A tube that carries wires through a robot joint turns slowly with the output, and its head must run true beside an encoder. I need the piece that holds its head bearing on a fixed sheet plate.

Take the plate's lower face as z = 0. The plate is 1.5 mm thick with a 35.4 mm hole, and its position may be out by 0.2 mm. The ball bearing is 25 x 32 x 4 mm, with its upper face at z = 1.5. The encoder ring's hub, fixed on the tube, stands 0.3 mm under its inner ring. The tube ends at z = 2. Above it, the wires leave through a rubber grommet made for a 10 mm hole in 1.5 mm sheet; its lower lip is 1.5 mm thick and mustn't touch the tube.

Loads are light, but it gets as warm as 80 °C. Quantity: 2000 a year, two per arm.

Everything here is round and on one axis, so it is turned from 6061-T6 in small lots without tooling.

The bearing presses into a seat of 31.975 mm. Aluminium grows more than steel: 32 x 12 x 10⁻⁶ x 60 K = 0.023 mm by 80 °C. With a full-size bearing the 0.025 mm press is just used up there. A bearing at its lower limit is 0.011 mm smaller, so it comes loose at about 56 °C and has 0.009 mm of play at 80 °C. The encoder ring's hub then keeps it in the seat, and under such light loads so little play does no harm.

The wall round the seat is 1.5 mm, so the outside is 35 mm and floats 0.2 mm a side in the plate's hole. A brim 2 mm wider rests on the plate. Cup and bearing are slid onto the tube together before the glue on the plate sets, so the tube decides where the cup sits, not the plate.

The roof begins at z = 4 and is 1.5 mm thick, with a 10 mm hole for the grommet. Its lip then ends at 2.5, half a millimetre above the turning tube.

The part in CadQuery (millimetres):

```python
"""Large bearing cup."""

import cadquery as cq

LEAD_IN = 0.4
COVER = 1.5
WIRE_HOLE = 10
GROMMET_RISE = 4
BEARING_CUP_WALL = 1.5
BEARING_CUP_BRIM = 2

tube_bearing = (25, 32, 4)
cup_press = 0.025


def bearing_cup_r():
    return tube_bearing[1] / 2 + BEARING_CUP_WALL


def bearing_cup_profile():
    """Lies in the cover plate, with the wire tube's bearing below and the grommet above. It finds its place on the tube before its epoxy sets."""
    seat, spigot, mouth, top = (tube_bearing[1] - cup_press) / 2, bearing_cup_r(), COVER - tube_bearing[2], GROMMET_RISE + COVER
    return [(seat, mouth), (spigot, mouth), (spigot, COVER), (spigot + BEARING_CUP_BRIM, COVER), (spigot + BEARING_CUP_BRIM, top), (WIRE_HOLE / 2, top),
            (WIRE_HOLE / 2, GROMMET_RISE), (seat - 1, GROMMET_RISE), (seat - 1, COVER), (seat, COVER)]


profile = bearing_cup_profile()

result = (
    cq.Workplane("XZ")
    .polyline(profile)
    .close()
    .revolve(360, (0, 0), (0, 1))
    .faces("<Z")
    .edges()
    .chamfer(LEAD_IN)
)
```
